Hydraulic hoses and a cable loom leave a mower's engine bay through one window in a steel wall. Something must shut that window round them.

- Window: 320 × 124 mm, corners R25. Datum: its middle, x to the right, z up.
- M6 threads in the wall at x ±55 and ±165, z ±71. A flat bar 18 mm high lies over each row.
- 19 mm hoses at (-120, -32), (-88, -42), (88, -27), (120, -42), (112, 5); a 20 mm hose at (142, 38).
- 12 mm hose at (-134, 28), 12 mm loom at (-104, 18), 10 mm hose at (-16, 5).
- 9 mm hoses at (±16, -25) and (±54, -44).
- Hoses arrive with end nuts on: about 31 mm across corners on the 19 and 20 mm sizes, about 20 on the thin ones.
- Hoses shake, and may leak oil. Chaff must stay out.
- 150 a year.

The closure has to stretch over the nuts, give with the hoses and survive oil, so it is a flat piece of 4 mm NBR cut from sheet. No mould is needed.

It measures 356 × 160 mm and overlaps the window by 18 mm all round, which puts its eight 6.6 mm screw holes under the clamping bars.

The thick hoses get 28 mm holes. A nut of 31 mm across corners pushes through with little stretch, where a hole of the hose's own size would have to open by more than half. The thin hoses get 15 to 20 mm, the loom 22 mm. The narrowest web, between the two holes at the lower left, is 33.5 - 28 = 5.5 mm.

The price is a gap of about 4.5 mm round a centred 19 mm hose. The bare sheet holds back long chaff, but lets short chaff and fine dust in.

Bare, the thirteen holes leave gaps of 3 to 5 mm, about 30 cm² in all, and chaff in the engine bay can catch fire when dry. So a wrap of closed-cell NBR foam goes round each hose and the loom, and fills the gap squeezed. It is 40 mm long, but 30 mm on the three hoses nearest the pump. It is 6 mm thick in the five gaps of 3 mm, and 10 mm thick in the eight of 4 to 5 mm. That is at least twice the gap, so the foam still reaches across when a shaking hose is pushed to one side of its hole.

The wraps go in once the nuts are through and before the sheet is screwed to the wall, so that both their ends can be reached and tied. Only the hoses at (-16, 5) and (±16, -25) lack the room: their nuts on the pump end 8 mm behind the sheet. Their wraps measure 8 + 4 + 18 = 30 mm, are pushed in from the front until they meet the nut, and are tied at the front end. The two at the lower left measure 19 + 2 × 10 = 39 mm and sit 33.5 mm apart, so they flatten each other a little, which the foam allows.

The part in CadQuery (millimetres):

```python
"""Hose gaiter."""

import cadquery as cq

SIDES = (-1, 1)  # left, right
PLATE = 4
CLEAR = {3: 3.4, 4: 4.5, 5: 5.5, 6: 6.6, 8: 9, 10: 11, 12: 13.5, 16: 17.5}  # clearance holes
HOSE_WINDOW, GAITER_RIM = (320, 124, 258), 18  # in the bulkhead: width, height, z of its middle; a rubber gaiter shuts it
GAITER_SCREW_X, GAITER_SCREW_Z = (-165, -55, 55, 165), [HOSE_WINDOW[2] + s * (HOSE_WINDOW[1] + GAITER_RIM) / 2 for s in SIDES]
HOSE_WAYS = {"left A": (-120, 226, 28), "left B": (-88, 216, 28), "right A": (88, 231, 28), "right B": (120, 216, 28), "left brake": (-16, 233, 15), "right brake": (16, 233, 15), "service": (-16, 263, 16),
             "left drain": (-54, 214, 15), "right drain": (54, 214, 15), "service return": (-134, 286, 20), "tool": (112, 263, 28), "tool return": (142, 296, 28), "loom": (-104, 276, 22)}  # x, z and size of the gaiter's holes


def make_hose_gaiter():
    """It keeps the mower's chaff out; its holes stretch over the hoses' nuts, and a foam wrap round each hose then fills them. The window's middle lies at x = 0, z = 258."""
    w, h, z = HOSE_WINDOW
    gaiter = (
        cq.Workplane("XZ")
        .center(0, z)
        .rect(w + 2 * GAITER_RIM, h + 2 * GAITER_RIM)
        .extrude(-PLATE)
        .edges("|Y")
        .fillet(5)
    )
    holes = cq.Workplane("XZ")
    for u, v, d in [*HOSE_WAYS.values(), *((u, v, CLEAR[6]) for u in GAITER_SCREW_X for v in GAITER_SCREW_Z)]:
        holes = holes.moveTo(u, v).circle(d / 2)
    return gaiter.cut(holes.extrude(-PLATE))


result = make_hose_gaiter()
```
